The drive drum of a belt conveyor sits on two plates outside the bed. Inside each web, a part is needed that takes the plate's clamping bolts and carries half of a finger guard. Lengths count from the drum's axis, along the bed.

- Bolts: two M8 at 96 and 156 mm, at axis height. They reach 8 mm past the web's inner face.
- Access: the belt closes round this space, so no spanner gets in. The bolts are slackened and tightened from outside.
- Travel: plate, bolts and guard move together, 6 mm each way.
- Guard: 3 mm steel sheet. Its flat back faces the bed at 46 mm, from 34 mm above the axis to 39 mm below, and ends 2.5 mm short of the web. It must keep its gap of 2 mm to the drum at every setting.
- Room: 36 mm above the axis, 41 mm below. Against the web it is less: the plate's guide pin, 8 mm in diameter, stands 1.5 mm out of the web's inner face at 62 mm. It lies 18 mm below the axis on one side of the bed and 18 mm above it on the other, and moves with the plate.
- Quantity: 200 a year, used in dry wood dust.

With no spanner inside, loose nuts are out. Both threads go into one bar, which cannot turn with either bolt.

The bar is laser-cut from 8 mm S235, 125 × 25 mm, then drilled and tapped. Eight millimetres give an M8 thread 6.4 turns, more than a standard nut of 6.8 mm, and the bolts end flush with its inner face.

The guard is welded to the bar's square end. The first thread lies 50 mm from that end and the second 110 mm, which puts the guard's back at 46 mm from the drum's axis. As the same bolts hold the drum's plate, the guard follows the drum and keeps its gap.

The bar lies against the web and the guard ends 2.5 mm away from it, so 5.5 mm of the bar's thickness meets the guard's back. With 12.5 mm on either side of the axis, the bar clears the guide pin by 1.5 mm.

The two corners at the free end are rounded to 3 mm. Bar and guard are zinc plated together after welding.

The model, in CadQuery:

```python
"""Nut bar. x counts from its square end, 46 mm from the drum's axis; z = 0 lies on the web's inner face and z points into the bed."""

import cadquery as cq

BAR_R = 3
DRUM_D = 82
DRUM_NIP_T, DRUM_NIP_GAP = 3, 2  # finger guards inside the belt's loop, and their gap to belt and drum
DRUM_NIP_R = DRUM_D / 2 + DRUM_NIP_GAP
DRUM_NIP_BACK = DRUM_NIP_R + DRUM_NIP_T
PLATE_BOLT_X = (96, 156)
NUT_BAR = (125, 25, 8)
NUT_BAR_TAPS = [(x - DRUM_NIP_BACK, 0) for x in PLATE_BOLT_X]


def make_nut_bar():
    return (
        cq.Workplane("XY")
        .box(*NUT_BAR, centered=(False, True, False))
        .edges("|Z and >X")
        .fillet(BAR_R)
        .faces(">Z")
        .workplane(origin=(0, 0, 0))
        .pushPoints(NUT_BAR_TAPS)  # M8
        .hole(2 * 4)
    )


result = make_nut_bar()
```
